A micro servo needs a compound gear to link the third and fourth of its five reductions. Z runs along its fixed 0.8 mm pin, from the top of the gear below (mm).
- An acetal pinion drives it: 9 teeth, module 0.2, 20 degrees, shift +0.33, Z -0.15 to 1.0.
- It drives a steel wheel: 31 teeth, module 0.2, shift -0.09, Z 1.15 to 2.15.
- Both reductions are 31:9, and both partners turn about one axis 4.05 away.
- The housing's post ends at Z 2.35, and its walls leave 3.4 of radius round the pin.
- With the servo blocked, 9.3 N acts at the output teeth. They must not strip or dent.
- Play on the pin shows as slack at the servo's horn; mass counts in flight.
- 200,000 a year, greased.

At 9.3 N the pinion's roots see about 9.3 / (1.0 × 0.2 × 0.33) = 140 MPa, twice what acetal bears. So this gear is steel, case hardened against denting. Metal injection moulding makes wheel and pinion in one piece, with no joint to slip and no room needed for a gear cutter's run-out.

The wheel has 31 teeth and is 0.95 mm wide. Its tips reach 3.29 mm. The 9-tooth pinion is shifted by +0.35 for thicker roots.

A solid wheel would be heavier than it needs to be. I recess it from below between 1.8 and 4.6 mm diameter, which leaves a 0.45 mm web and saves about 0.05 g.

The bore is reamed to 0.815 mm, so play on the pin is only 0.015 mm. A collar 0.1 mm high on the pinion keeps the tooth ends off the post, with 0.05 mm of play at each end of the gear, 0.10 mm in all.

The part in FreeCAD (millimetres):

```python
"""Gear 3. Z 0 is the underside of its wheel, 0.05 mm above the top of the gear below."""

import math
import FreeCAD as App
import Part
from FreeCAD import Vector

SIDES = (1, -1)
UPPER_SEAM = 11
RUN_PLAY = 0.03  # on the diameter, in the reamed bores of the two plastic gears
FINE_PLAY = 0.015  # on the diameter, in the reamed bores of the steel gears
END_PLAY = 0.05  # between the turning pieces and at their ends
BORE_BREAK = 0.08  # lead-in of the bores under 2 mm
PIN_D = 0.8  # gears 1 and 3 turn on one pin, 2 and 4 on another
STAGES = [
    (0.15, 10, 19, 0.3, -0.3, 0.012, 0.012),
    (0.15, 11, 43, 0.3, -0.3, 0.012, 0.012),
    (0.2, 9, 31, 0.33, -0.07, 0.012, 0.012),
    (0.2, 9, 31, 0.35, -0.09, 0.004, 0.024),
    (0.25, 8, 24, 0.4, -0.19, 0.004, 0.02),
]
PRESSURE_ANGLE = 20
LEVELS = [(11.3, 0.6, 13.1), (12.1, 0.85, 14.2), (13.15, 0.95, 15.4), (14.25, 1, 17.15)]
STEEL_GEARS = (2, 3)
GEAR_BORES = [PIN_D + (FINE_PLAY if index in STEEL_GEARS else RUN_PLAY) for index in range(len(LEVELS))]
THRUST_D, THRUST_H = 1.35, 0.1  # a collar over each pinion keeps the teeth's ends from rubbing
WEB_D, WEB_HUB_D, WEB = 4.6, 1.8, 0.45  # the steel wheels are recessed from below


def involute(module, count, shift, backlash):
    """The outline of a spur gear with rounded roots, a tooth on +X."""
    angle = math.radians(PRESSURE_ANGLE)
    base = module * count / 2 * math.cos(angle)
    root, foot, tip = (module * (count / 2 + shift + height) for height in (-1.25, -1, 1))
    start = max(base, foot)
    half_tooth = (math.pi / 2 + 2 * shift * math.tan(angle) - backlash / module) / count + math.tan(angle) - angle

    def flank(radius, tooth, side):
        roll = math.acos(min(base / radius, 1))
        turn = 2 * math.pi * tooth / count + side * (half_tooth - math.tan(roll) + roll)
        return Vector(radius * math.cos(turn), radius * math.sin(turn), 0)

    edges = []
    for tooth in range(count):
        for side in SIDES:
            edges.append(Part.Arc(*(flank(r, tooth, side) for r in (start, (start + tip) / 2, tip))).toShape())
            if foot < base:
                edges.append(Part.LineSegment(flank(foot, tooth, side), flank(base, tooth, side)).toShape())
        edges.append(Part.LineSegment(flank(tip, tooth, -1), flank(tip, tooth, 1)).toShape())
        gap = 2 * math.pi * (tooth + 0.5) / count
        bottom = Vector(root * math.cos(gap), root * math.sin(gap), 0)
        edges.append(Part.Arc(flank(foot, tooth, 1), bottom, flank(foot, tooth + 1, -1)).toShape())
    return Part.Face(Part.Wire(Part.sortEdges(edges)[0]))


def pinion(stage):
    module, count, _, shift, _, backlash, _ = STAGES[stage]
    return involute(module, count, shift, backlash)


def wheel(stage):
    module, _, count, _, shift, _, backlash = STAGES[stage]
    return involute(module, count, shift, backlash)


index = 2
cored = None

foot, wide, top = LEVELS[index]
bore = cored or GEAR_BORES[index]
# Only gear 1 has a hub under its wheel
hub = foot - UPPER_SEAM - END_PLAY if index == 0 else 0
underside = Vector(0, 0, -hub)

gear = wheel(index).extrude(Vector(0, 0, wide))
teeth = pinion(index + 1).translated(Vector(0, 0, wide)).extrude(Vector(0, 0, top - THRUST_H - foot - wide))
collar = Part.makeCylinder(THRUST_D / 2, top - foot + hub, underside)
gear = gear.multiFuse([teeth, collar]).removeSplitter()

if index in STEEL_GEARS:
    recess = Part.makeCylinder(WEB_D / 2, wide - WEB).cut(Part.makeCylinder(WEB_HUB_D / 2, wide - WEB))
    gear = gear.cut(recess)

sink = PIN_D / 2 + BORE_BREAK
gear = gear.cut(Part.makeCylinder(bore / 2, top - foot + hub, underside))
gear = gear.cut(Part.makeCone(sink, 0, sink / math.tan(math.radians(60 / 2)), underside))

result = gear.removeSplitter()
Part.show(result)
```
